- Quantity: 120 a year, for an indoor robot on wheels.
- The part carries the fixed pivot pin of a sprung wheel arm.
- Datum: the top of a 4 mm chassis plate. The pin's axis is level, across the robot, 16 mm above it.
- Pin: its seat is 10.03 mm across and 19 mm long, ending at a collar that stops on this part. The arm's middle lies 12 mm outside that face.
- The plate has two 6.6 mm holes, 24 mm apart fore and aft, centred under the pin. M6 x 16 screws come up through them.
- A beam that swings with the arm passes overhead; at its lowest it is 28 mm above the plate.
- Loads: 300 N across the pin at the arm's middle, 140 N along it.

The pin sticks out on one side only, so its seat should be long: 300 N at 12 mm gives 3.6 N m. A block 20 mm wide holds the full 19 mm seat.

I mill it from 6061-T6, 20 x 40 x 26 mm. The height leaves 5 mm of metal over the bore and 2 mm of air under the beam at its lowest. The bore is reamed to 10 H7, which makes the 10.03 mm pin 0.015 to 0.03 mm tight.

Two M6 threads, 14 mm deep, enter from below. The screws reach 12 mm into them, and nothing stands on top where the beam swings. At a 24 mm pitch, 4 mm of metal remains between thread and bore.

The part in OpenSCAD (millimetres):

```openscad
// Pivot block.

$fn = 96;

CHASSIS_Z = 56;
PLATE_T = 4;
CHASSIS_TOP = CHASSIS_Z + PLATE_T;
SWING_Z = 76;
PIN_D = 10;
POST_THREAD = 14;
BLOCK = [20, 40];
PIVOT_BLOCK_H = 26;
BLOCK_SCREW_Y = 12;
PITCH = 1;  // M6
eps = 0.01;

// A hole from the origin up along z, open at the bottom.
module bore(d, depth) {
    translate([0, 0, -eps])
        cylinder(d = d, h = depth + eps);
}

// Blind threads, drilled three pitches deeper.
module tapped(d, depth) {
    bore(d, depth);
    bore(d - PITCH, depth + 3 * PITCH);
}

difference() {
    translate([-BLOCK[0] / 2, -BLOCK[1] / 2, 0])
        cube([BLOCK[0], BLOCK[1], PIVOT_BLOCK_H]);

    for (s = [1, -1])
        translate([0, s * BLOCK_SCREW_Y, 0])
            tapped(6, POST_THREAD);

    translate([-BLOCK[0] / 2, 0, SWING_Z - CHASSIS_TOP])
        rotate([0, 90, 0])
            bore(PIN_D, BLOCK[0] + eps);  // 10 H7
}
```
